- The plate evaporator of a chiller hangs from the cabinet's rear panel. Design the part between them.
- Datum: the centre of the evaporator's left face, which is upright and square to the panel. The panel's inner face is 61 mm behind it.
- Two M6 studs stand on the left face, 30 mm above and below centre.
- The panel has two 4.5 mm holes, 18 mm to the left of the face, 35 mm above and below centre. Screws enter from outside.
- Refrigerant stubs leave the same face 86 mm above and below centre, 21 mm ahead of it. The larger is 15.7 mm in diameter.
- Filled, the evaporator weighs about 2 kg, centred 28 mm to the right of its left face.
- The face can be at -5 °C, so the part gets wet.
- One per chiller, 2,000 a year.

A single angle joins the two faces. It is 1.5 mm sheet, laser-cut and bent once, and galvanised because the cold strip between the evaporator's foam and the panel will sweat.

The arm is 79 mm long and reaches 18 mm past the studs, which pass 6.6 mm holes. It is 100 mm high. That leaves 15 mm beyond the panel screws and still clears the larger refrigerant stub by 28 mm.

The evaporator hangs to one side, so its weight twists the arm: 20 N x 28 mm = 560 N mm. In this section that gives 3 x 560 / (100 x 1.5²) = 7.5 MPa. The weight also pulls on the upper panel screw, with 20 x 61 / 70 = 17 N.

The flange is 30 mm wide and turns left, to the panel's holes. It has two extruded M4 collars, which save loose nuts and give 2.8 mm of thread.

The part in CadQuery (millimetres):

```python
"""Evaporator bracket, drawn in the cabinet's frame: x to the right, y back, z up.
EVAPORATOR is the brief's datum, the centre of the evaporator's left face."""

import cadquery as cq

SIDES = (-1, 1)
DEPTH = 640
SHEET = 1.5
COLLAR = 1.3
REAR_Y = DEPTH - SHEET  # rear panel's inner face
CLEAR = {3: 3.4, 4: 4.5, 5: 5.5, 6: 6.6}
EVAPORATOR = (-120, 577.5, 237)
EVAPORATOR_STUDS = [(0, s * 30) for s in SIDES]
EVAPORATOR_SCREWS = [(0, s * 35) for s in SIDES]

x, y, z = EVAPORATOR

# Sheet bent along a line, with an inside radius of its own thickness
bracket = (
    cq.Workplane("XY", origin=(0, 0, z - 50))
    .polyline([
        (x, y - 18),
        (x, REAR_Y),
        (x - 30, REAR_Y),
        (x - 30, REAR_Y - SHEET),
        (x - SHEET, REAR_Y - SHEET),
        (x - SHEET, y - 18),
    ])
    .close()
    .extrude(100)
    .edges("|Z and >X and >Y")
    .fillet(2 * SHEET)
    .edges(cq.selectors.NearestToPointSelector((x - SHEET, REAR_Y - SHEET, z)))
    .fillet(SHEET)
)

studs = (
    cq.Workplane("YZ", origin=EVAPORATOR)
    .pushPoints(EVAPORATOR_STUDS)
    .circle(CLEAR[6] / 2)
    .extrude(-SHEET)
)

# Extruded and tapped holes.
d = 4
seats = cq.Workplane("XZ", origin=(x - 18, REAR_Y, z)).pushPoints(EVAPORATOR_SCREWS)
collars = seats.circle((d + SHEET) / 2).extrude(SHEET + COLLAR)
threads = seats.circle(d / 2).extrude(SHEET + COLLAR, combine=False)

result = bracket.cut(studs).union(collars).cut(threads)
```
